Needed: the pinion that drives a servo's output wheel, the most heavily loaded mesh in the train. Take z = 0 at the bush face above it, up along its pin.

- Output wheel: bronze, 42 teeth, module 0.4, 20 degrees, shifted in by 0.3 module, 11 mm away, from z = -6.7 to -2.7 mm. Tooth force at stall is 125 N. Ratio 42:13.
- It carries a steel wheel, 2 mm thick, just under the bush face, which brings 0.35 N m. That wheel's pressing must not jam the pin.
- Pin: fixed, hardened, 1.99 mm diameter, greased. Both meshes together push the gear against it with 175 N.
- Another gear on the same pin ends at z = -6.55 mm.
- 50,000 a year, joined without glue.

The mesh shares about 3.7 mm of face, so 125 N gives 125 / (3.7 x 0.4 x 0.33) = 255 MPa at the pinion's root, repeated at every turn. Quenched and tempered 42CrMo4 carries that with a good margin and can still be hobbed after heat treatment.

The 13 teeth are shifted out by 0.3 module, which avoids undercut and thickens their roots.

The pinion is 6.4 mm long, nearly all the room on the pin. The length also spreads the 175 N: over 2 x 6.4 mm of bore it is only 14 MPa.

Its upper 2 mm is turned down from 6.24 to 5.5 mm. The teeth left there are a spline for the steel wheel, and the step is the shoulder it is pressed against. The bore is reamed to 2.02 mm, so it still turns if the press narrows it a little.

The part in CadQuery (millimetres):

```python
"""Pinion 3, drawn upside down: z = 0 is its upper end, next to the bush, and z runs down along the pin."""

import math
import cadquery as cq

LEAD_IN = 0.3
STAGES = [(0.22, 12, 64), (0.3, 12, 48), (0.3, 12, 48), (0.4, 13, 42)]
FACES = [1.5, 1.5, 2, 4]
SHIFT, PRESSURE_ANGLE = 0.3, 20  # pinions are shifted out, wheels in
BACKLASH = [0.04, 0.05, 0.05, 0.032]  # of each stage, half off either gear, for centres as moulded; least in the last stage, which the output feels most
GEAR_BORE = 2.02  # H7 from a stock reamer, greased: a pinion still runs free once its wheel is pressed on and has narrowed the bore
END_FLOAT = 0.2
FACE_GAP = 0.3  # left between faces that pass each other, with both at the worst end of their float
EDGE_BREAK = 0.1
PINION_L = {1: FACES[0] + FACES[1] + 2 * (END_FLOAT + FACE_GAP), 2: 4.8, 3: 6.4}
STUB_L = {1: FACES[0], 2: 2, 3: FACES[2]}  # the pinion's teeth, turned down, are the spline that carries its wheel
STUB_D = {1: 3.9, 2: 3.9, 3: 5.5}


def tip_radius(stage, wheel):
    module, pinion_teeth, wheel_teeth = STAGES[stage]
    return module * (wheel_teeth / 2 + 1 - SHIFT if wheel else pinion_teeth / 2 + 1 + SHIFT)


def polar(radius, degrees):
    return radius * math.cos(math.radians(degrees)), radius * math.sin(math.radians(degrees))


def gear_teeth(stage, wheel, length):
    """Involute teeth of a stage's wheel or pinion, with a tooth on +X."""
    module, teeth, shift = STAGES[stage][0], STAGES[stage][1 + wheel], -SHIFT if wheel else SHIFT
    pressure = math.radians(PRESSURE_ANGLE)
    pitch, tip = module * teeth / 2, tip_radius(stage, wheel)
    base, root = pitch * math.cos(pressure), tip - 2.25 * module
    thickness = module * (math.pi / 2 + 2 * shift * math.tan(pressure)) - BACKLASH[stage] / 2

    def flank(radius, side=1):
        roll = math.acos(min(base / radius, 1))
        return polar(radius, side * math.degrees(thickness / (2 * pitch) + math.tan(pressure) - pressure - math.tan(roll) + roll))

    start = max(base, root - 0.02)
    middle = (start + tip) / 2
    tooth = (
        cq.Workplane("XY")
        .moveTo(root - module, 0)
        .lineTo(*flank(root - module))
        .lineTo(*flank(start))
        .threePointArc(flank(middle), flank(tip))
        .threePointArc((tip, 0), flank(tip, -1))
        .threePointArc(flank(middle, -1), flank(start, -1))
        .lineTo(*flank(root - module, -1))
        .close()
        .extrude(length)
    )
    body = cq.Workplane("XY").circle(root).extrude(length)
    for i in range(teeth):
        body = body.union(tooth.rotate((0, 0, 0), (0, 0, 1), 360 * i / teeth))
    return body


def turned(*profile):
    """A round body about Z from the (radius, height) corners of its half section."""
    return cq.Workplane("XZ").polyline(profile).close().revolve(360, (0, 0), (0, 1))


def seat(diameter, depth, lead_in=LEAD_IN):
    """A round seat that runs up from z = 0, with a chamfer at its mouth."""
    return turned((0, 0), (diameter / 2 + lead_in, 0), (diameter / 2, lead_in), (diameter / 2, depth), (0, depth))


def pinion_profile(gear):
    """Half section of a pinion's blank, from its stub (z = 0) to its working end."""
    stub, tip, length = STUB_D[gear] / 2, tip_radius(gear, False), PINION_L[gear]
    return [(stub - 2 * EDGE_BREAK, 0), (stub, 2 * EDGE_BREAK), (stub, STUB_L[gear]), (tip, STUB_L[gear]), (tip, length - EDGE_BREAK), (tip - EDGE_BREAK, length)]


gear = 3

result = (
    turned((0, 0), *pinion_profile(gear), (0, PINION_L[gear]))
    .intersect(gear_teeth(gear, False, PINION_L[gear]))
    .cut(seat(GEAR_BORE, PINION_L[gear], EDGE_BREAK))
)
```
